This part links a sander's spring-loaded pivot to its idler arm, and swings through 45 degrees.

- Datum: the pivot axis and the front face of a fixed 5 mm frame plate; x runs along the part.
- Pivot hub: an 18 mm spigot passes through on the axis. Its shoulder seats on the part's outer face, 7 mm in front of the plate.
- Spring post: 12 mm, at x = 38, y = -7.5.
- Arm block: 22 mm wide, centred on y = -7.5. It rocks on a 4 mm cross pin at x = 51, 2.5 mm behind the plate's front face. The arm itself begins at x = 66.
- Stops: a tongue on the plate, 29 mm long from the pivot, meets flat faces at y = 4 and y = -19.
- Loads: 200 N on the spring post; up to 740 N at either end of the pin.
- Dusty, dry sites; 4,000 a year.

The pin needs support on both sides of the block, and the tongue needs a flat face on each side. A channel gives both from one blank. I laser cut it from 3 mm S355 and fold it with a 2.5 mm inside radius. The 23 mm gap leaves the block 0.5 mm a side. The pin's 740 N bears on 4 x 3 mm, or 62 MPa.

The sides are 15 mm deep overall, which carries them 3 mm past the back of the plate and leaves 3.5 mm of metal below the pin hole. One side can't run the full length, because at y = 4 it would cut through the hub. It starts at x = 15.5, beyond a 12.5 mm radius eye, with a small round relief at the end of the fold. The channel ends at x = 63, 3 mm short of the arm.

The hub is welded in first. Then the post hole is reamed, and the pin hole is reamed through both sides at once so that it stays in line.

The part in FreeCAD (millimetres):

```python
"""Clevis."""

import math

import FreeCAD as App
import Part
from FreeCAD import Vector

PLATE_T = 5
ARM_Y = -7.5
CLEVIS_T, CLEVIS_BEND, CLEVIS_GAP, CLEVIS_FACE, CLEVIS_DEPTH, CLEVIS_END, CLEVIS_EYE = 3, 2.5, 23, 7, 15, 63, 12.5
CHEEK_STARTS = (1, 15.5)  # outer and inner cheek
ARBOR_SPIGOT = 18
POST_D = 12
ARM_POST = (38, ARM_Y)
HINGE = (51, ARM_Y, -PLATE_T / 2)
HINGE_PIN = (4, 28)
OUTER_CHEEK = ARM_Y - CLEVIS_GAP / 2
INNER_CHEEK = ARM_Y + CLEVIS_GAP / 2
WEB = CLEVIS_FACE - CLEVIS_T
HINGE_FREE = HINGE_PIN[0] + 0.04
ARBOR_HOLE = ARBOR_SPIGOT + 0.2
WEB_EDGES = (OUTER_CHEEK + CLEVIS_BEND, INNER_CHEEK - CLEVIS_BEND)


def clevis_web():
    """The flat between the bends, with its eye round the pivot and a relief where the inner cheek ends."""
    (outer, inner), relief = WEB_EDGES, CHEEK_STARTS[1] - CLEVIS_EYE
    eye_mid, eye_end = [
        Vector(CLEVIS_EYE * math.cos(math.radians(a)), CLEVIS_EYE * math.sin(math.radians(a)), WEB) for a in (115, 230)
    ]
    eye_start = Vector(CLEVIS_EYE, 0, WEB)
    relief_start = Vector(CHEEK_STARTS[1], 0, WEB)
    relief_mid = Vector(CLEVIS_EYE + relief / 2, -relief / 2, WEB)
    sides = Part.makePolygon([
        eye_end,
        Vector(CHEEK_STARTS[0], outer, WEB),
        Vector(CLEVIS_END, outer, WEB),
        Vector(CLEVIS_END, inner, WEB),
        Vector(CHEEK_STARTS[1], inner, WEB),
        relief_start,
    ])
    outline = Part.Wire(
        [Part.Arc(eye_start, eye_mid, eye_end).toShape()]
        + sides.Edges
        + [Part.Arc(relief_start, relief_mid, eye_start).toShape()]
    )
    return Part.Face(outline).extrude(Vector(0, 0, CLEVIS_T))


def clevis_cheek(start, edge, side):
    """A cheek and its bend, from the edge of the web outwards."""
    r_in, r_out = CLEVIS_BEND, CLEVIS_BEND + CLEVIS_T
    bend_z = WEB - CLEVIS_BEND
    bottom = CLEVIS_FACE - CLEVIS_DEPTH
    c = math.sqrt(0.5)
    top_out = Vector(start, edge, CLEVIS_FACE)
    mid_out = Vector(start, edge + side * r_out * c, bend_z + r_out * c)
    end_out = Vector(start, edge + side * r_out, bend_z)
    end_in = Vector(start, edge + side * r_in, bend_z)
    mid_in = Vector(start, edge + side * r_in * c, bend_z + r_in * c)
    top_in = Vector(start, edge, WEB)
    flat = Part.makePolygon([
        end_out,
        Vector(start, edge + side * r_out, bottom),
        Vector(start, edge + side * r_in, bottom),
        end_in,
    ])
    outline = Part.Wire(
        [Part.Arc(top_out, mid_out, end_out).toShape()]
        + flat.Edges
        + [Part.Arc(end_in, mid_in, top_in).toShape(), Part.LineSegment(top_in, top_out).toShape()]
    )
    return Part.Face(outline).extrude(Vector(CLEVIS_END - start, 0, 0))


part = clevis_web()
for start, edge, side in zip(CHEEK_STARTS, WEB_EDGES, (-1, 1)):
    part = part.fuse(clevis_cheek(start, edge, side))
part = part.removeSplitter()

for (x, y), diameter in (((0, 0), ARBOR_HOLE), (ARM_POST, POST_D)):
    part = part.cut(Part.makeCylinder(diameter / 2, CLEVIS_T + 2, Vector(x, y, WEB - 1)))
hinge_hole = Part.makeCylinder(
    HINGE_FREE / 2, 2 * HINGE_PIN[1], Vector(*HINGE) - Vector(0, HINGE_PIN[1], 0), Vector(0, 1, 0)
)

result = part.cut(hinge_hole)
Part.show(result)
```
